Our fitters want to lift a robot's 4.2 kg wire feeder off without reaching underneath it. The part wanted carries the feeder and joins it to a channel already fixed on the elbow. That channel is 61.6 mm wide outside, stands up to 22 mm below the feeder's floor, and has M4 threads in both its sides, 30 mm below that floor, in two pairs 96 mm apart. Counted backward from the front pair, the feeder's own M6 threads open downward at 42 and 158 mm, 14 mm either side of the centreline. The elbow itself lies 62 mm below the feeder's floor. Accelerations reach 3 g, and 300 sets are built a year.

Access from the sides decides the shape: a downward channel that slips over the fixed one. The feeder is screwed to it on the bench through four Ø6.6 holes. In the cell, only four M4 screws at the sides have to come out.

It is 3 mm S235, laser cut, bent twice and powder coated. The inside is 62.8 mm wide, 0.6 mm clear at each side. A clearance of 0.2 mm would be too tight: folding holds the width to about ±0.3 mm and the powder takes some 0.08 mm a face, so an inside of 62 mm could end at 61.54 mm and jam on the 61.6 mm channel. The 62.8 mm also allows for the same errors on the lower channel: at worst, 62.34 mm slips over 62.06 mm. The legs still guide the feeder down, and the M4 screws draw them in. The holes for the M4 screws are Ø5, which gives them room to find their threads.

The legs hang 40 mm deep along the front 133 mm, where they overlap the lower channel by 18 mm, and stay 22 mm above the elbow. Behind that they shrink to about 20 mm, enough to stiffen the overhang under the rear feet. Each leg also has a row of eleven Ø3 holes.

The part in FreeCAD (millimetres):

```python
"""Feeder shelf.

x runs across, y forward and z up from the plate's underside: the feeder's floor lies at z = 3, the front pair of M4 holes at y = -14.
FEEDER_FLOOR and SHELF_BOLT_Z are heights on the robot; only their difference shapes the part.
"""

import math
import FreeCAD as App
import Part
from FreeCAD import Vector

CLEAR = {2.5: 2.9, 3: 3.4, 4: 4.5, 5: 5.5, 6: 6.6, 8: 9, 10: 11, 12: 13.5, 16: 18}


def grid(first, second):
    return [(a, b) for a in first for b in second]


def bend_loss(t):
    """From the line of a square bend to the outside of its leg."""
    return 2 * t - math.pi / 4 * 1.38 * t


def leg_z(reach):
    """Height of a spot on a leg, from its distance to the bend line in the flat blank."""
    return SHELF_T - SHELF_LOSS - reach


FEEDER_FLOOR = -62
SHELF_HALF = 34.4  # outside; leaves 0.6 at each side of the fixed channel for folding errors and powder
SHELF_T = 3
SHELF_LOSS = bend_loss(SHELF_T)
SHELF_BOLTS, SHELF_BOLT_Z = (-110, -14), -92
FEEDER_THREADS = grid((-172, -56), (-14, 14))
radius = SHELF_T  # inside the bends
rounding = 1.5

# Outer block with the side outline of the legs
outline = [(-191, SHELF_T), (-191, leg_z(17)), (-129, leg_z(17)), (-129, leg_z(37.5)), (4, leg_z(37.5)), (4, SHELF_T)]
points = [Vector(-SHELF_HALF, y, z) for y, z in outline]
shelf = Part.Face(Part.makePolygon(points + points[:1])).extrude(Vector(2 * SHELF_HALF, 0, 0))
corners = [e for e in shelf.Edges if e.BoundBox.XLength > SHELF_HALF and e.CenterOfMass.z < 0]
shelf = shelf.makeFillet(rounding, corners)
bends = [e for e in shelf.Edges if e.CenterOfMass.z > SHELF_T - 0.01 and abs(e.CenterOfMass.x) > 1]
shelf = shelf.makeFillet(radius + SHELF_T, bends)

# Space between the legs
inner_half = SHELF_HALF - SHELF_T
inside = Part.makeBox(2 * inner_half, 205, 50, Vector(-inner_half, -196, -50))
bends = [e for e in inside.Edges if e.CenterOfMass.z > -0.01 and abs(e.CenterOfMass.x) > 1]
inside = inside.makeFillet(radius, bends)
shelf = shelf.cut(inside)

# Holes across both legs, then those for the feeder's feet
side_holes = [(5, y, SHELF_T + SHELF_BOLT_Z - FEEDER_FLOOR) for y in SHELF_BOLTS]
side_holes += [(3, y, leg_z(11.5)) for y in range(-182, -35, 14)]
holes = [Part.makeCylinder(d / 2, 2 * SHELF_HALF + 2, Vector(-SHELF_HALF - 1, y, z), Vector(1, 0, 0)) for d, y, z in side_holes]
holes += [Part.makeCylinder(CLEAR[6] / 2, SHELF_T + 2, Vector(-y, x, -1)) for x, y in FEEDER_THREADS]

result = shelf.cut(holes).removeSplitter()
Part.show(result)
```
